Brushes are changed through a side door, from which a sheet-metal sleeve leads into a dusty chamber. At the sleeve's outer end we need a land for the door's seal. It also joins the sleeve to the posts on which the door hangs.

Measured from the door's middle:
- Sleeve: 644 mm wide and 490 mm high inside, of 2 mm steel. The way through must stay this large.
- Posts: steel tubes 30 mm wide, centred 377 mm to each side. Their rear faces lie against the land, and their lower ends are 273 mm below the middle.
- Seal: a stick-on lip frame, 650 by 496 mm inside. Its foot is 14 mm wide, and the bent lip reaches 18 mm outward.
- The door's back stands 7 mm off the land when shut.

The lock's load runs through the posts. The seal presses with a few newtons. Abrasive dust and paste. We build 12 a year.

A seal wants one flat, unbroken surface, so this is a single sheet with a window and no bends. I laser-cut it from DC01, which welds to sleeve and posts and takes the same coating.

The window is 644 by 490 mm, flush with the sleeve's inside. Outside it is 784 mm wide, which brings its edges level with the outer faces of the posts (377 + 15 = 392 mm) and gives their whole width a seat. The height of 546 mm ends level with the posts' lower ends and leaves a 28 mm border above and below the window. The seal starts 3 mm from the window and its lip reaches 18 mm further, so 7 mm remain.

I use 3 mm sheet rather than the sleeve's 2 mm. It is 3.4 times as stiff in bending, which helps these narrow borders to stay flat during welding. There are no holes: the seal is stuck on and everything else is welded.

CAD program (FreeCAD, mm):

```python
"""Seal frame."""

import FreeCAD as App
import Part
from FreeCAD import Vector

SKIN, PLATE = 2, 3  # sheet thicknesses
DOOR_H = 546
BRUSH_DOOR_W = 700
JAMB = (30, 50, 2)
JAMB_GAP = 12
SEAL_FRAME_LAP = 28


def block(w, h, z0, z1, r):
    box = Part.makeBox(w, h, z1 - z0, Vector(-w / 2, -h / 2, z0))
    upright = [e for e in box.Edges if abs(e.Vertexes[0].Z - e.Vertexes[-1].Z) > 1e-6]
    return box.makeFillet(r, upright)


SERVICE = (BRUSH_DOOR_W - 2 * SEAL_FRAME_LAP, DOOR_H - 2 * SEAL_FRAME_LAP)  # the clear way from the brush door into the chamber

part = block(BRUSH_DOOR_W + 2 * (JAMB_GAP + JAMB[0]), DOOR_H, 0, PLATE, 3)
part = part.cut(block(*SERVICE, 0, PLATE, SKIN))

result = part
Part.show(result)
```
